- Two of these close the front of an applicator's slide channel, one on each side, and keep the slide in.
- Datum: the slide's axis. The slide is 28 mm square, with its front face 14 mm in front of the axis.
- Beside the channel the body offers a flat face, level with the slide's front, from 14 to 27 mm off the axis and 67 mm high.
- Dials with 12 mm bodies and 15 mm knobs stick out of the slide's middle and travel with it.
- Motion: 30 mm up and down, about two million strokes a year, oiled daily.
- Load: a 20 kN crimp 5 mm in front of the axis tilts the slide with 100 N m. Over 67 mm that presses its lower end forward with 1.5 kN, or 0.75 kN on each piece.
- The slide must go in from the front at assembly.
- 1,200 a year.

Each keeper is a flat strip, 16 x 69 x 4 mm, screwed on after the slide is in. It overlaps the slide by 3 mm. The gap of 22 mm between the pair lets the 12 mm dial bodies pass with 5 mm on each side.

Two M4 screws hold it, 21.5 mm from the axis. The slide pushes about 9 mm inward of them, so 0.75 kN bends the strip with 6.8 N m. Even if only half its length carries that, with a hole taken off, the stress is 6,750 / (30 x 4² / 6) = 84 N/mm².

It is milled from C45, hardened because the slide rubs on it at every stroke, and ground on that face. The body's face and the keeper's then set the slide's play without shims.

The holes lie 23.5 mm above and below the middle. Turned end for end, the same piece therefore fits the other side. The front edges have 0.5 mm chamfers.

The model, in build123d:

```python
"""Keeper plate, as it sits on the right. x = 0 is the slide's axis, y = 0 the body's face, 14 mm in front of that axis, and z = 0 midway between the screws."""

from build123d import *

CLEAR = {3: 3.4, 4: 4.5, 5: 5.5, 6: 6.6, 8: 9, 10: 11}
BODY_X = (-66, 27)
GUIDE_BLOCK_Z = (62, 129)
KEEPER_T = 4
KEEPER_W = 16
KEEPER_SCREW_X, KEEPER_SCREW_Z = 21.5, (71, 118)
X, Y, Z = (1, 0, 0), (0, 1, 0), (0, 0, 1)
CUT = Mode.SUBTRACT


def both(half, middle=0):
    return middle - half, middle + half


def pad(sketch, axis, span, mode=Mode.ADD):
    """Extrudes a sketch over a span of an axis."""
    plane = {X: Plane.YZ.offset(min(span)), Y: Plane.XZ.offset(-min(span)), Z: Plane.XY.offset(min(span))}[axis]
    extrude(plane * sketch, abs(span[1] - span[0]), dir=axis, mode=mode)


def circles(d, places=((0, 0),)):
    with BuildSketch() as sketch:
        with Locations(*places):
            Circle(d / 2)
    return sketch.sketch


def block(xs, ys, zs, mode=Mode.ADD):
    with Locations((sum(xs) / 2, sum(ys) / 2, sum(zs) / 2)):
        Box(abs(xs[1] - xs[0]), abs(ys[1] - ys[0]), abs(zs[1] - zs[0]), mode=mode)


def drill(d, axis, span, places=((0, 0),)):
    pad(circles(d, places), axis, span, CUT)


middle = sum(KEEPER_SCREW_Z) / 2
with BuildPart() as keeper:
    block((BODY_X[1] - KEEPER_W, BODY_X[1]), (-KEEPER_T, 0), both(GUIDE_BLOCK_Z[1] - middle))
    chamfer(keeper.faces().sort_by(Axis.Y)[0].edges(), 0.5)
    drill(CLEAR[4], Y, (-KEEPER_T, 0), [(KEEPER_SCREW_X, z - middle) for z in KEEPER_SCREW_Z])

result = keeper.part
```
